- Closes the servo bay in the underside of a drone's left tail root, while the servo's arm works through it.
- Datum: x along the panel from the boom's axis towards the tail's apex; y back from the leading edge. Sizes in mm.
- Bay opening: x 88 to 125, y 82 to 144.
- Surface round it: symmetrical NACA four-digit section, 250 chord, 28 deep, with each side thickened by 1.2 x y/250, so that the trailing edge is 2.4 thick. From x 128 a thin skin begins, which the cover must not overlap.
- The root has 1.7 pilot holes at x 111, y 77.5 and 148.5.
- Servo arm: 3.5 thick, centred on x 98.75; 7 wide, 24 long, pivot at y 105 on the chord plane. It swings 25° each way.
- The pushrod's ball link, at the arm's tip, stays outside.
- Light rain and sun; removed to change the servo.
- 60 a year.

This is a small curved plate, needed 60 times a year and handed, so a forming tool for it would hardly pay. Sintered PA12 needs none, and the curve costs nothing extra.

The cover lies on top of the root's surface and follows it, 1.2 mm thick. Lying on top needs no rebate in the root; the price is a 1.2 mm step in the airflow. It measures 42.5 x 81 mm with rounded corners. That overlaps the bay by nearly 3 mm at the sides and 9.5 mm at the ends, where the two screws sit, and stops 0.25 mm short of the skin.

Two 2.4 mm holes take 2.2 mm tapping screws into the pilots. The arm passes through a slot of 6 x 36 mm. That leaves 1.25 mm beside the arm; along the slot the arm sweeps about 11 mm each way, so it never reaches the ends. Rain can enter here, so the servo behind must be sealed.

CAD program (FreeCAD, mm):

```python
"""Left tail cover: drawn as the right one and mirrored at the end, so the apex lies towards -x, and the brief's x 88 is -88 in the result."""

import math
import FreeCAD as App
import Part
from FreeCAD import Vector

DEPTH = 51
FLAP_CHORD = 60
FLAP_EDGE = 1.2
LINK_L = 85
LINK_W = 5
HINGE_RIB_T = 4
FLAP_START = 6  # where the control surface starts, along the hinge from TAIL_SERVO_X
BAY, BAY_WAY, BAY_COVER, ARM_SLOT = (4, 40), (-LINK_L - 23, -LINK_L + 39), 1.2, (6, 36)  # the servo's way out, along and across the hinge
TAIL_CHORD = 250
TAIL_DEPTH = 28
TAIL_HINGE, TAIL_SERVO_X = TAIL_CHORD - FLAP_CHORD, 86
TAIL_SKIN = TAIL_SERVO_X + BAY[1] + 2


def cos(degrees):
    return math.cos(math.radians(degrees))


def curve(points):
    spline = Part.BSplineCurve()
    spline.interpolate(Points=points, Parameters=[float(k) for k in range(len(points))])
    return spline.toShape()


def foil(u, side):
    """A point of the tail's symmetric NACA four-digit section at u of its chord; the trailing edge is 2.4 thick."""
    half = 5 * TAIL_DEPTH * (0.2969 * math.sqrt(u) - 0.126 * u - 0.3516 * u ** 2 + 0.2843 * u ** 3 - 0.1036 * u ** 4)
    return Vector(0, TAIL_CHORD * u, side * (half + FLAP_EDGE * u))


def foil_height(y, side, inset):
    """How high the inside of the upper (1) or lower (-1) skin lies at y."""
    a, b = (foil((y + step) / TAIL_CHORD, side).z for step in (-0.5, 0.5))
    return (a + b) / 2 - side * inset * math.hypot(1, b - a)


def underside(x, y, inset):
    """The place on the lower skin, and the direction pointing out of it."""
    slope = foil_height(y + 0.5, -1, inset) - foil_height(y - 0.5, -1, inset)
    return Vector(x, y, foil_height(y, -1, inset)), Vector(0, slope, -1).normalize()


def foil_side(x, side, inset, count=16):
    """The upper or lower line of the section, from the nose to the trailing edge."""
    points = [Vector(x, inset, 0)]
    for k in range(1, count + 1):
        u = 1 - cos(90 * k / count)
        along = (foil(u + 1e-5, side) - foil(u - 1e-5, side)).normalize()
        points.append(foil(u, side) + Vector(x, along.z * side * inset, -along.y * side * inset))
    points[-1].y = TAIL_CHORD - inset
    return points


def foil_prism(x0, x1, inset):
    upper, lower = (foil_side(x0, side, inset) for side in (1, -1))
    points = lower[:0:-1] + upper
    edge = Part.LineSegment(points[-1], points[0]).toShape()
    return Part.Face(Part.Wire([curve(points), edge])).extrude(Vector(x1 - x0, 0, 0))


def half_foil(x, side, inset):
    """One side of the section down to its chord line."""
    points = foil_side(x, side, inset)
    chord_line = Part.makePolygon([points[-1], Vector(x, points[-1].y, 0), points[0]])
    return Part.Face(Part.Wire([curve(points), *chord_line.Edges]))


def rounded_block(x, y, width, length, radius):
    """A block centred on x, y that reaches DEPTH down from z 0, with its upright edges rounded."""
    block = Part.makeBox(width, length, DEPTH, Vector(x - width / 2, y - length / 2, -DEPTH))
    upright = [e for e in block.Edges if e.BoundBox.ZLength > DEPTH / 2]
    return block.makeFillet(radius, upright)


ARM_S = FLAP_START + LINK_W + 1.75
TAIL_BAY = (TAIL_SERVO_X + HINGE_RIB_T / 2, TAIL_SKIN - 3, *(TAIL_HINGE + y for y in BAY_WAY))
TAIL_BAY_SCREWS = [underside(TAIL_SERVO_X + 25, y, -BAY_COVER) for y in (TAIL_BAY[2] - 4.5, TAIL_BAY[3] + 4.5)]


def make_right_tail_cover():
    """Screwed over the servo's bay, with a slot for the arm"""
    x0, x1, y0, y1 = TAIL_BAY
    cover = half_foil(x0 - 5, -1, -BAY_COVER).extrude(Vector(x1 - x0 + 10, 0, 0))
    cover = cover.cut(foil_prism(x0 - 10, x1 + 10, -0.01))
    cover = cover.common(rounded_block((x0 + x1) / 2, (y0 + y1) / 2, x1 - x0 + 5.5, y1 - y0 + 19, 4))
    cover = cover.cut(rounded_block(TAIL_SERVO_X + ARM_S, TAIL_HINGE - LINK_L, *ARM_SLOT, 2))
    for place, out in TAIL_BAY_SCREWS:
        cover = cover.cut(Part.makeCylinder(1.2, 6, place - out * 3, out))
    return cover.removeSplitter()


shape = make_right_tail_cover()

result = shape.mirror(Vector(0, 0, 0), Vector(1, 0, 0))
Part.show(result)
```
